In a small vacuum cleaner's dust bin, a felt disc filters the air before it drops through a round outlet to the fan. The felt needs a carrier that the owner can take out and wash.

Datum: the outlet's axis and the shelf round it.

1. The outlet is 51 in diameter.
2. Round it stands a collar, 3 high, with a bore of 62.4 and an outside of about 65.6.
3. Three lugs reach in from the collar to radius 30.55. They start at 14, 134 and 254 degrees and span 23.5 degrees each. Their undersides begin 1.3 above the shelf and rise inward at 45 degrees.
4. The felt is 66 in diameter and 1 thick, and must seal on the collar's top.
5. Suction of up to 530 Pa pulls the felt down.
6. It clicks in from above, stays in while the bin is tipped out, and is pushed out by a finger through the outlet.

100,000 a year.

The felt must lie level with the collar's top to seal on it, so the frame is a ring 3 mm thick. It is 62 mm outside and 53 inside, and leaves the outlet open. The felt overhangs it by 2 mm all round and rests on the collar.

Suction pulls with 530 Pa × 20 cm², about 1.1 N. Three crossing bars, 1.6 mm square in section, and a small disc at their centre hold the felt up and give a finger something to push.

Three spring arms lie in gaps of the rim, where the lugs pass. Each is 1.2 mm thick and ends in a nib that snaps 0.5 mm under a lug. Over the 9.3 mm of arm between rim and nib that is 1.5 × 1.2 × 0.5 / 9.3² = 1.0 % strain, which ABS can take. The nibs' upper faces slope at 45 degrees like the lugs, so a push from below frees them.

It is a single moulding in washable ABS, parted at the nibs' crests, so that no slides are needed.

The part in build123d (millimetres):

```python
"""Filter frame. It clicks in under three lugs of the bin's collar, and is pushed out through the outlet."""

from math import radians, tan
from build123d import *

RIB = 1.6
RIB_DRAFT = 0.6
LEAD_IN = 0.3
OUTLET_D = 51
FILTER_D = 62
FRAME_T = 3
NIB_Z, NIB_H, NIB_SPAN, NIB_ARM, NIB_ARM_T, NIB_ANGLES = 1.2, 0.75, 6, 24, 1.2, (15, 135, 255)  # three sprung nibs hold the filter; spans in degrees


def oblong(length, width, corner=0):
    with BuildSketch() as outline:
        RectangleRounded(length, width, corner) if corner else Rectangle(length, width)
    return outline.sketch


def section(points, plane=Plane.XZ):
    with BuildSketch(plane) as outline:
        with BuildLine():
            Polyline(*points, close=True)
        make_face()
    return outline.sketch


def drafted(outline, z0, z1, angle=RIB_DRAFT):
    """The outline at height z0, drawn to z1 and narrowing on its way."""
    with BuildPart() as body:
        extrude(Pos(0, 0, z0) * outline, z1 - z0, dir=(0, 0, 1))
        if angle:
            sides = [f for f in body.faces() if abs(f.normal_at().Z) < 0.5]
            draft(sides, Plane((0, 0, z0), z_dir=(0, 0, z1 - z0)), angle)
    return body.part


def pad(outline, z0, z1, angle=RIB_DRAFT):
    add(drafted(outline, z0, z1, angle))


def pocket(outline, z0, z1, angle=RIB_DRAFT):
    add(drafted(outline, z0, z1, angle), mode=Mode.SUBTRACT)


def turned(points, mode=Mode.ADD):
    """A profile of radii and heights, revolved about z."""
    add(revolve(section(points), Axis.Z, mode=Mode.PRIVATE), mode=mode)


def boss(d, z0, z1, angle=RIB_DRAFT, mode=Mode.ADD):
    turned([(0, z0), (d / 2, z0), (d / 2 - abs(z1 - z0) * tan(radians(angle)), z1), (0, z1)], mode)


def disc(d, hole=0):
    with BuildSketch() as outline:
        Circle(d / 2)
        if hole:
            Circle(hole / 2, mode=Mode.SUBTRACT)
    return outline.sketch


def sector(radius, start, end):
    with BuildSketch() as outline:
        with BuildLine():
            rim = CenterArc((0, 0), radius, start, end - start)
            Polyline(rim @ 1, (0, 0), rim @ 0)
        make_face()
    return outline.sketch


r = FILTER_D / 2
outer = r + 0.05 - NIB_H
inner, slot = outer - NIB_ARM_T, disc(2 * (outer - NIB_ARM_T - 1))
nib = section([(inner, 0), (outer, 0), (outer + NIB_H, NIB_Z - 0.2), (outer + NIB_H, NIB_Z + 0.15), (outer, NIB_Z + 0.15 + NIB_H), (inner, NIB_Z + 0.15 + NIB_H)])
with BuildPart() as frame:
    extrude(disc(FILTER_D, OUTLET_D + 2), FRAME_T)
    chamfer(frame.edges().group_by(Axis.Z)[0].sort_by(SortBy.LENGTH)[-1], LEAD_IN)
    with Locations(*[Rot(0, 0, angle) for angle in NIB_ANGLES]):
        pocket(sector(r + 1, -2.5, NIB_ARM) - slot, 0, FRAME_T, 0)
        pad(sector(outer, 0, NIB_ARM) - disc(2 * inner), 0, FRAME_T, 0)
        add(revolve(nib, Axis.Z, NIB_SPAN, mode=Mode.PRIVATE))
    with PolarLocations(0, 3, 0, 180):
        pad(oblong(OUTLET_D + 4, RIB), FRAME_T - RIB, FRAME_T, 0)
    boss(9, FRAME_T - RIB, FRAME_T, 0)

result = frame.part
```
